- Pull handle on the rear of a drone's 4.9 kg battery, used to draw it from the aircraft and carry it.
- It stands on a flat panel, 95 mm wide and 3 mm thick, inside the battery case's rear opening.
- Two M5 x 12 screws come through the panel from inside, 72 mm apart and square to it.
- Gloved fingers need at least 30 mm between panel and grip.
- A jerk can pull with 150 N, straight back.
- Outdoors in rain, handled many times a day.
- 40 a year.

A 10 mm rod bent to a U does the whole job with no joints. I use 6061 in the soft T4 state because it takes the 25 mm bends without cracking, then anodise it against wear and rain.

The grip's centre stands 41 mm off the panel, which leaves 36 mm for gloved fingers. Inside, the legs are 62 mm apart, but the round corners leave 30 mm of depth only over the middle 50 mm: room for two or three gloved fingers, not a whole hand.

Each leg is straight for 16 mm before its bend. That is enough for a 14.5 mm tapping hole with 12 mm of M5 thread, of which the screw uses 9 mm after passing the panel. Round the thread 2.5 mm of metal remains.

Taken as a simple beam 72 mm long, the grip bends with 150 x 72/4 = 2.7 N m, which gives about 28 MPa in the rod.

The model, in CadQuery:

```python
"""Handle."""

import cadquery as cq

DRILL_PAST = 2.5
TAP_DRILL = {2: 1.6, 3: 2.5, 4: 3.3, 5: 4.2, 8: 7, 10: 9}
HANDLE_D, HANDLE_X, HANDLE_REACH, HANDLE_R, HANDLE_THREAD = 10, 36, 41, 25, 12

path = (
    cq.Workplane("XY")
    .moveTo(-HANDLE_X, 0)
    .lineTo(-HANDLE_X, HANDLE_R - HANDLE_REACH)
    .tangentArcPoint((HANDLE_R - HANDLE_X, -HANDLE_REACH), relative=False)
    .lineTo(HANDLE_X - HANDLE_R, -HANDLE_REACH)
    .tangentArcPoint((HANDLE_X, HANDLE_R - HANDLE_REACH), relative=False)
    .lineTo(HANDLE_X, 0)
)
part = cq.Workplane("XZ").moveTo(-HANDLE_X, 0).circle(HANDLE_D / 2).sweep(path)

for d, depth in ((5, HANDLE_THREAD), (TAP_DRILL[5], HANDLE_THREAD + DRILL_PAST)):
    holes = (
        cq.Workplane("XZ")
        .pushPoints([(-HANDLE_X, 0), (HANDLE_X, 0)])
        .circle(d / 2)
        .extrude(depth)
    )
    part = part.cut(holes)

result = part
```
